The two halves of a hand-operated vacuum clamp are joined at the back by one small link, so that each can swing on its own pin. The pins are 4 mm in diameter and 18 mm apart when the clamp is shut, and sit in slots 2.7 mm wide. Each slot's floor is 8 mm from its pin, and the ends of the halves are rounded to 7 mm about the pins. Shutting the clamp pulls the link with up to 2.1 kN. It has to turn freely by hand for years in a laboratory, without grease. We fit 40 a year.

With 2.1 kN on so small a piece, the net section beside a pin decides the material. The slots allow 2.5 mm of thickness with 0.1 mm of play on each side. At a width of 10 mm and a hole of 4.1 mm, 5.9 x 2.5 mm remain, and the stress is about 140 MPa. 304 yields at some 210 MPa and does not rust, so it will do without grease or plating.

The ends are rounded to 5 mm about the pins. They stay 3 mm off the slots' floors at any angle, and 2 mm inside the clamp's rounded ends, where no finger catches them.

The outline is laser cut from sheet. The holes are drilled, since a laser's edge is too rough for a hinge, and 0.1 mm over the pins lets the link turn by hand.

The model, in CadQuery:

```python
"""Tube link."""

import cadquery as cq

PIN_PLAY = 0.1
pin = 4
hinge_x = 9
link_r = 5
LINK_T = 2.5

plate = (
    cq.Workplane("XY")
    .slot2D(2 * hinge_x + 2 * link_r, 2 * link_r)
    .pushPoints([(-hinge_x, 0), (hinge_x, 0)])
    .circle((pin + PIN_PLAY) / 2)
    .extrude(LINK_T / 2, both=True)
)

result = plate
```
